This piece joins an artificial hand to a quick-change wrist, 200 a year. In front it meets the hand's aluminium base, 41.5 mm across, with a central hole 10 mm wide and 2.5 mm deep and three M4 threads on a 16.5 mm radius. Behind, it must offer the standard M12 x 1.5 male stud to a coupling that is tapped 15 mm deep; the wrist's fixed face lies 5.6 mm behind the base and must not be touched. It also has to keep a loose ring, 45 mm inside and 47.2 mm outside, from sliding back off the base, and to carry a glove's cuff of 47.4 mm bore. A knock of 100 N can act crosswise 108 mm ahead of the base's rear face. Sweat and splashes reach the visible back.

Stud and plate are one piece, so no joint lies where the bending is greatest. The knock gives 100 N x 114 mm = 11.4 N m at the stud's thread relief. At 9.8 mm diameter that is about 124 MPa, which stainless 303 carries, and it resists sweat.

Everything but the screw holes is round, so it is turned: stud and back first, then the front in soft jaws. The plate is 5.4 mm thick, which leaves 0.2 mm to the wrist's fixed face. Its front rim is 47.4 mm across; it covers the loose ring and fills the glove's cuff. A 9.92 mm pilot, 2 mm long, centres it in the base.

Three 4.5 mm holes are counterbored 8 mm wide and 2.5 mm deep from behind, so that the button heads lie below the back. The 2.5 mm relief lets the thread run out before the shoulder. The back is blackened, because it shows.

The part in build123d (millimetres):

```python
"""Hand plate. z runs forward to the hand: the base's rear face lies at z = 6.5, and the wrist's fixed face at z = 0.9."""

import math
from build123d import *

FACE_T = 2.5
FACE_SEAT = 1.6
STUD_D = 12
STUD_L = 12
STUD_RELIEF = (9.8, 2.5)
M4_HOLE = 4.5
M4_SINK = (8, 2.5)
CHAMFER = 0.4
RUN = 0.04  # the pilot's clearance in the base, all round
PLATE_D, PLATE_RIM, PLATE_FRONT, PLATE_BACK_D, PLATE_PLAY = 47.4, 4, 6.5, 43.5, 0.2
PLATE_SCREW_R = 16.5
PLATE_SCREW_COUNT = 3
PILOT_D = 10
PILOT_L = 2


def polar(centre, radius, angle):
    return centre[0] + radius * math.cos(math.radians(angle)), centre[1] + radius * math.sin(math.radians(angle))


FLIPPED = Rot(180, 0, 0)
FACE_FRONT = FACE_T - FACE_SEAT
PLATE_BACK = FACE_FRONT + PLATE_PLAY
PLATE_SCREWS = [polar((0, 0), PLATE_SCREW_R, 360 * k / PLATE_SCREW_COUNT) for k in range(PLATE_SCREW_COUNT)]


def turned(profile):
    """A round piece about z, from the (radius, z) corners of its half section."""
    with BuildPart() as piece:
        with BuildSketch(Plane.XZ):
            Polygon(*profile, align=None)
        revolve(axis=Axis.Z)
    return piece.part


stud, root, back, plate, c = STUD_D / 2, STUD_RELIEF[0] / 2, PLATE_BACK_D / 2, PLATE_D / 2, CHAMFER
tip, relief, pilot, top = PLATE_BACK - STUD_L, PLATE_BACK - STUD_RELIEF[1], (PILOT_D - 2 * RUN) / 2, PLATE_FRONT + PILOT_L
with BuildPart() as piece:
    add(turned([(0, tip), (root, tip), (stud, tip + stud - root), (stud, relief), (root, relief), (root, PLATE_BACK), (back - c, PLATE_BACK), (back, PLATE_BACK + c), (back, PLATE_RIM),
                (plate - c, PLATE_RIM), (plate, PLATE_RIM + c), (plate, PLATE_FRONT - c), (plate - c, PLATE_FRONT), (pilot, PLATE_FRONT), (pilot, top - c), (pilot - c, top), (0, top)]))
    with Locations(*[Pos(x, y, PLATE_BACK) * FLIPPED for x, y in PLATE_SCREWS]):
        CounterBoreHole(M4_HOLE / 2, M4_SINK[0] / 2, M4_SINK[1])

result = piece.part
```
